Inside each cup of an L-band antenna array, the signal has to cross from the ground plane to the closed end of the cup as a 50 ohm coaxial line, and this part is the line's outer conductor. The inner conductor is a pin on the same axis, 17 mm in diameter from 28 mm above the ground plane; below that it is 8 mm and set in solid phenolic. Around it stands a phenolic tube, 36 mm inside and 40 mm outside, with a permittivity near 5. The ground plane's top and the cup's inner end face are 160.5 mm apart, and the part must make electrical contact with both. The ground plane and the cup are painted parts. It carries no load but its own weight at 9.4 g. Forty-eight a year.

The bore sets the impedance, so I start there. With 41 mm, the line has 60 × √(ln(41/17) × (ln(36/17) + ln(40/36)/5 + ln(41/40))) = 50 ohm. Over the first 28 mm, with the thin pin in solid phenolic, it has about 45 ohm. The phenolic tube passes through with 0.5 mm all round.

That makes the part a plain piece of aluminium 6061-T6 tube, 45 mm outside with a 2 mm wall, sawn to 160.5 mm and tumbled to take off the burrs. The current runs in a few micrometres of the bore's surface, so the wall is there for handling and to give the ends a face 2 mm wide. Conductive adhesive joins these to the ground plane and the cup. The sleeve stays bare, since paint would insulate the joints. So would the paint on the ground plane and in the cup: before they are painted, each must be masked where the sleeve lands, over a circle of 47 mm on the pin's axis.

CAD program (CadQuery, mm):

```python
"""Helix sleeve."""

import cadquery as cq

CUP_H = 162
CUP_T = 1.5
HELIX_SLEEVE = (45, 2)

outside, wall = HELIX_SLEEVE

result = (
    cq.Workplane("XY")
    .circle(outside / 2)
    .circle(outside / 2 - wall)
    .extrude(CUP_H - CUP_T)
)
```
